The neck of a robot's welding torch is a wearing part, and this nut alone holds it. An operator undoes it with a spanner, in gloves, perhaps once a week.

The torch body ends in an M36×1.5 outside thread, 10 mm long, up to its front face. Take that face as zero. A collar of 44 mm begins 13 mm behind it. The neck's ferrule has a flange 33 mm across and 6 mm thick that must be pressed onto the face; ahead of it the ferrule is 26 mm across, and the nut has to slide along that.

A knock on the nozzle tips the joint with up to 25 N m. Spatter falls on the nut, the neck runs hot, and the body is nickel-plated brass. Nothing should stand out beyond the 44 mm collar, where it would hit clamps. 300 a year.

The nut must come loose easily after hot weeks in spatter. Brass C360 turns fast from bar and does not rust onto its thread; nickel plating makes spatter easier to knock off.

Inside, the M36×1.5 thread covers the body's full 10 mm. Then a 34.5 mm bore clears the ferrule's flange, and a lip with a 26.5 mm hole pulls on that flange. The lip is 8 mm thick. A knock of 25 N m loads the flange's edge with about 25 / 0.0165 = 1,500 N, which is little for it.

Outside, the blank is 44 mm, flush with the collar behind. Six flats, 41 mm across, are milled on it. The hexagon's corners would reach 47 mm, but the round blank trims them to 44. At the flats 2.5 mm of wall remains over the thread.

The front tapers to 32 mm, so that it slides past clamps and gives spatter no ledge. The rear edge stays 1 mm short of the collar, so the nut always tightens on the ferrule.

The part in OpenSCAD (millimetres):

```openscad
// Union nut about z, with the neck toward +z. The torch body's front face, the brief's zero, lies at z = 42.

$fn = 96;

eps = 0.01;
edge = 0.5;            // chamfer
bottom = 30;
top = 56;
union_nut_flats = 41;  // across flats

// (diameter, level) rising, with the square outer edges broken
outside = [
    [44 - 2 * edge, bottom], [44, bottom + edge],
    [44, 45],
    [32, top]
];
inside = [
    [36 + 2 * edge, bottom], [36, bottom + edge],
    [36, 44.5], [34.5, 44.5],
    [34.5, 48],
    [26.5 + 2 * edge, 48], [26.5, 48 + edge],
    [26.5, top - edge], [26.5 + 2 * edge, top]
];

module half_section() {
    inward = [for (i = [len(inside) - 1 : -1 : 0]) inside[i]];
    polygon([for (p = concat(outside, inward)) [p[0] / 2, p[1]]]);
}

module flats() {
    translate([0, 0, bottom - eps])
        cylinder(h = top - bottom + 2 * eps, r = union_nut_flats / 2 / cos(30), $fn = 6);
}

intersection() {
    rotate_extrude() half_section();
    flats();
}
```
